Users change the battery of this instrument outdoors, with whatever is in their pocket, and the cover you design closes the compartment against rain. It also carries the current: the plus face of a CR1220 (12.5 mm across) is pressed against its inner end by a light spring, and the current, about 4 mA, must pass on into the metal bush around it.

The bush is brass, 17.5 mm outside and 5.5 mm long. Measured from its inner end, where the battery's face lies, it has an M14 x 0.75 thread for 3.5 mm and then a smooth 14.6 mm bore. The seal is an O-ring 12 x 1.5. Salt spray is likely. 5,000 a year.

One turned piece can be lid, contact and seal carrier if it is metal. Brass conducts, cuts cleanly and matches the bush; nickel plating keeps the contact face bright in salt air.

The thread takes the first 3 mm, four turns. Behind it a 12.2 mm neck holds the O-ring in the bush's smooth bore: the gap is 1.2 mm for a 1.5 mm cord, a squeeze of a fifth. The head is 17.5 mm across, flush with the bush, and 2.2 mm thick. It lands on the bush's end, so the depth is fixed and overtightening can't crush the battery.

A slot 2 mm wide and 1.2 mm deep runs right across the head for a coin. It is milled, and the piece is tumbled before plating.

The model, in OpenSCAD:

```openscad
// Cell cover.

$fn = 96;

bush_d = 17.5;
bush_h = 5.5;
pod_thread = 14;
pod_threaded = 3;
cover_gland = 12.2;  // for an O-ring 12 x 1.5
cell_cover_h = bush_h + 2.2;
coin_slot = [2, 1.2];  // the slot's width and depth
cell_cover = [
    [pod_thread - 1.2, 0],
    [pod_thread, 0.6],
    [pod_thread, pod_threaded],
    [cover_gland, pod_threaded],
    [cover_gland, bush_h],
    [bush_d, bush_h],
    [bush_d, cell_cover_h - 0.4],
    [bush_d - 0.8, cell_cover_h]
];
eps = 0.01;

// A round piece from [diameter, height] corners.
module turned(outside) {
    corners = concat(
        [[0, outside[0][1]]],
        outside,
        [[0, outside[len(outside) - 1][1]]]
    );
    rotate_extrude()
        polygon([for (c = corners) [c[0] / 2, c[1]]]);
}

module slot() {
    slot_width = coin_slot[0];
    slot_depth = coin_slot[1];
    translate([-bush_d, -slot_width / 2, cell_cover_h - slot_depth])
        cube([2 * bush_d, slot_width, slot_depth + eps]);
}

difference() {
    turned(cell_cover);
    slot();
}
```
